The inner half of a centrifuge lid, which carries the lid's hinge. Datum in mm: x right, y rearward, z up from the bench; rotor axis at (0, 9).
- Covers a rotor of radius 48 at z 98 and 46 up to z 115, with a knob reaching z 132 on the axis. It enters a well of radius 75 at z 98.
- Screwed up to a domed skin's bosses: (±70, -25, 118.5) and (±62, 47, 129.5).
- A window's flange, 35.6 across, rests on it at z 142.5; the window's 31.2 mm skirt hangs 5 lower.
- Hinge pin: 4 mm, along x at y 82, z 122, in steel ears with inner faces at x ±50. Steel stops at x ±36 to 47 meet the hinge's rear wall at 85° open.
- On the pin: a sleeve 7 across, 76 long, with a coil spring at mid-length. One spring leg presses this part rearward, the other leaves downward.
- A 2 mm hook passes at x 60, y -62 to -42.5.
- Flame-retardant; ethanol wipes.

Lid and hinge come in one moulding of PC-ABS V0 with 2.5 mm walls. The middle is a hollow that steps inward as it rises to a ceiling at z 140, which clears the rotor's knob by 8 mm. A 32 mm hole there takes the window's skirt.

At the rear a box about 99 mm wide fits between the steel ears with some 0.5 mm of play a side. When the lid is thrown open, its rear wall lands on the stops. Two ribs on each side, at x 39.5 and 44, stand just behind those landing places and carry the pin, so the blow doesn't bend the wall alone.

Two more ribs at x ±35 are open saddles: sleeve and spring drop in from above before the skin closes the lid. Narrow slots let the hook and the lower spring leg through. The leg's slot runs up the rear wall to z 129, because at 85° open the leg crosses that wall at up to z 128, measured on the closed lid. A slot that ended at z 125 would catch the leg from about 53° and carry it along with the lid, so the spring would stop lifting. The four screw heads sit in recesses on the underside.

The model, in build123d:

```python
"""Door liner."""

from functools import cache
from math import acos, cos, degrees, radians, sin, tan
from build123d import *

WALL = 2.5
SEAM_AT, SEAM_TILT, SEAM_R, OVAL = (0, -5, 83.7), 19, 121.5, 1.03  # the seam is an oval that rises to the rear
FLANK_R, CROWN_R, FLANK_LEAN = 98, 170, 21.5  # the dome's profile: two arcs
AXIS_Y = 9  # the rotor's axis
WELL = [80, 82.5, 91.5, 100, 98, 96.5, 94.5, 91, 86, 81, 78, 76.5, 76]  # radius at every 15 degrees from the front
HINGE_Y = 82
HINGE_Z = 122
PIN_D = 4
BOX_X = 50
BOX_R = 8
HINGE_RIBS, SADDLE_X, RIB_T = (39.5, 44), 35, 1.8  # ribs carry the pin behind the stops, saddles the sleeve
STEEL_T = 2
WINDOW_D = 28
RING_R, RING_Z, CEILING_Z, LINER_FLARE = 71, 98, 140, 33
LINER_SCREWS = [(s * x, y, z) for x, y, z in ((70, -25, 116), (62, 47, 127)) for s in (-1, 1)]
SPRING_TURNS = 8
SPRING_PITCH = 1.5
SPRING_LEANS = (10, 2.7)
SPRING_SLEEVE = (4.2, 7, 76)  # centres the coil on the pin
HOOK_X = 59
PAWL_X = HOOK_X + STEEL_T / 2
CUT, KEEP = Mode.SUBTRACT, Mode.INTERSECT
SEAM = Plane(Location(SEAM_AT, (SEAM_TILT, 0, 0)))
DRAFT = tan(radians(1))


def turned(points, rounds=()):
    """A body of revolution about z from (r, z) corners; rounds: (corner's number, radius)."""
    with BuildPart() as body:
        with BuildSketch(Plane.XZ) as profile:
            Polygon(*points, align=None)
            for k, radius in rounds:
                fillet(profile.vertices().sort_by_distance(points[k])[0], radius)
        revolve(axis=Axis.Z)
    return body.part


def taper(d, z0, z1):
    """A boss or core pin of diameter d at z0, which widens toward z1 by its draft."""
    wide = d / 2 + 0.6 * DRAFT * abs(z1 - z0)
    return turned([(0, z0), (d / 2, z0), (wide, z1), (0, z1)])


def rib(a, b, z0, z1, t=RIB_T):
    """A wall between two places in plan, t thick at z0, which widens toward z1 by its draft."""
    way = Vector(b) - Vector(a)
    with BuildPart() as wall:
        with BuildSketch(Plane((*a, z0), way, (0, 0, z1 - z0))):
            Rectangle(way.length, t, align=(Align.MIN, Align.CENTER))
        extrude(amount=abs(z1 - z0), taper=-0.6)
    return wall.part


def both(shape):
    return [shape, shape.mirror(Plane.YZ)]


@cache
def dome(depth=0):
    centre = Vector(SEAM_R - FLANK_R * cos(radians(FLANK_LEAN)), -FLANK_R * sin(radians(FLANK_LEAN)))
    knee = degrees(acos(centre.X / (CROWN_R - FLANK_R)))
    with BuildPart() as body:
        with BuildSketch(Plane.XZ.rotated((0, 0, 90))):
            with BuildLine():
                flank = CenterArc(centre, FLANK_R - depth, 12 - depth, knee - 12 + depth)
                crown = CenterArc((0, centre.Y - centre.X * tan(radians(knee))), CROWN_R - depth, knee, 90 - knee)
                Polyline(crown @ 1, (0, (flank @ 0).Y), flank @ 0)
            make_face()
        revolve(axis=Axis.Z)
    return SEAM * body.part.transform_geometry(Matrix([[1, 0, 0, 0], [0, OVAL, 0, 0], [0, 0, 1, 0]]))


def well_points(round_r, share, z):
    """Between a circle (share 0) and the outline of the well's mouth (share 1), at every 15 degrees from the rear."""
    radii = [round_r + (r - WELL[-1]) * share for r in WELL[::-1] + WELL[1:-1]]
    return [Vector(r * sin(radians(15 * k)), AXIS_Y + r * cos(radians(15 * k)), z) for k, r in enumerate(radii)]


def loop(points):
    return Wire(Edge.make_spline(points, periodic=True, parameters=list(range(len(points) + 1))))


def liner_points(z, depth=0):
    return well_points(RING_R - 1.2 * depth + (z - RING_Z) * 2 * DRAFT, (z - RING_Z) / LINER_FLARE, z)


@cache
def liner_body(depth=0):
    r, top, lift = BOX_R - depth, 165, 1.3 * depth
    with BuildPart() as body:
        add(Solid.make_loft([loop(liner_points(z + depth, depth)) for z in (RING_Z, top)], ruled=True))
        with BuildSketch(Plane.YZ) as side:  # hinge box
            Polygon((55, HINGE_Z - r), (HINGE_Y + r, HINGE_Z - r), (HINGE_Y + r + 0.6, top), (55, top), align=None)
            fillet(side.vertices().sort_by_distance((HINGE_Y + r, HINGE_Z - r))[0], r)
        box = extrude(amount=BOX_X, both=True, mode=Mode.PRIVATE)
        with BuildSketch(Plane.XZ):
            with Locations((0, HINGE_Z - 20)):
                Trapezoid(2 * (BOX_X - 0.7 - depth), 50, 90.6, align=(Align.CENTER, Align.MIN))
        add(box & extrude(amount=-100, mode=Mode.PRIVATE))
        with Locations(Location((0, AXIS_Y), (0, 0, 90))):
            add(turned([(0, 80), (64 + 2 * lift, 80), (64 + lift, RING_Z), (53 + depth, 110 + depth / 2), (50 + depth, 126 + depth / 2), (35 + depth / 2, CEILING_Z + depth), (0, CEILING_Z + depth)]), mode=CUT)
        for x, y, z in LINER_SCREWS:
            add(Pos(x, y) * taper(7.5 + 1.6 * depth, z + depth, 90), mode=CUT)
    return body.part


def hinge_holes(reach=BOX_X / 2):
    return both(Plane.YZ * Pos(HINGE_Y, HINGE_Z) * Solid.make_cylinder(PIN_D / 2 + 0.1, reach, Plane.XY.offset(HINGE_RIBS[0] - RIB_T)))


def liner_slots():
    return [Solid.make_loft([Wire.make_polygon([(x - w, y0 - w, z), (x + w, y0 - w, z), (x + w, y1 + w, z), (x - w, y1 + w, z)]) for w, z in ((2.2, 95), (1.7, top))])
            for x, y0, y1, top in ((PAWL_X, -61, -40, 124), (-SPRING_L / 2, HINGE_Y - 1, HINGE_Y + 12, HINGE_Z + 7))]  # the spring's slot clears its leg with the lid wide open


@cache
def make_door_liner():
    with BuildPart() as liner:
        add(liner_body())
        add(liner_body(WALL), mode=CUT)
        add(dome(WALL + 0.2), mode=KEEP)
        for x in (SADDLE_X, *HINGE_RIBS):
            add(both(rib((x, HINGE_Y - 6), (x, HINGE_Y + 10), HINGE_Z + 6, HINGE_Z - 10) & liner_body(WALL / 2)))
        with BuildSketch(Plane.YZ):
            with Locations((HINGE_Y, HINGE_Z + 5)):
                SlotCenterToCenter(10, SPRING_SLEEVE[1] + 0.5, rotation=90)
        extrude(amount=SADDLE_X + RIB_T, both=True, mode=CUT)
        add(Pos(0, AXIS_Y) * taper(WINDOW_D + 4, CEILING_Z + 4, CEILING_Z - 1), mode=CUT)
        with Locations(*LINER_SCREWS):
            Cylinder(1.7, 3 * WALL, mode=CUT)
        for opening in (*hinge_holes(), *liner_slots()):
            add(opening, mode=CUT)
    return liner.part


SPRING_WOUND = 360 * SPRING_TURNS - sum(SPRING_LEANS)
SPRING_L = SPRING_PITCH * SPRING_WOUND / 360

result = make_door_liner()
```
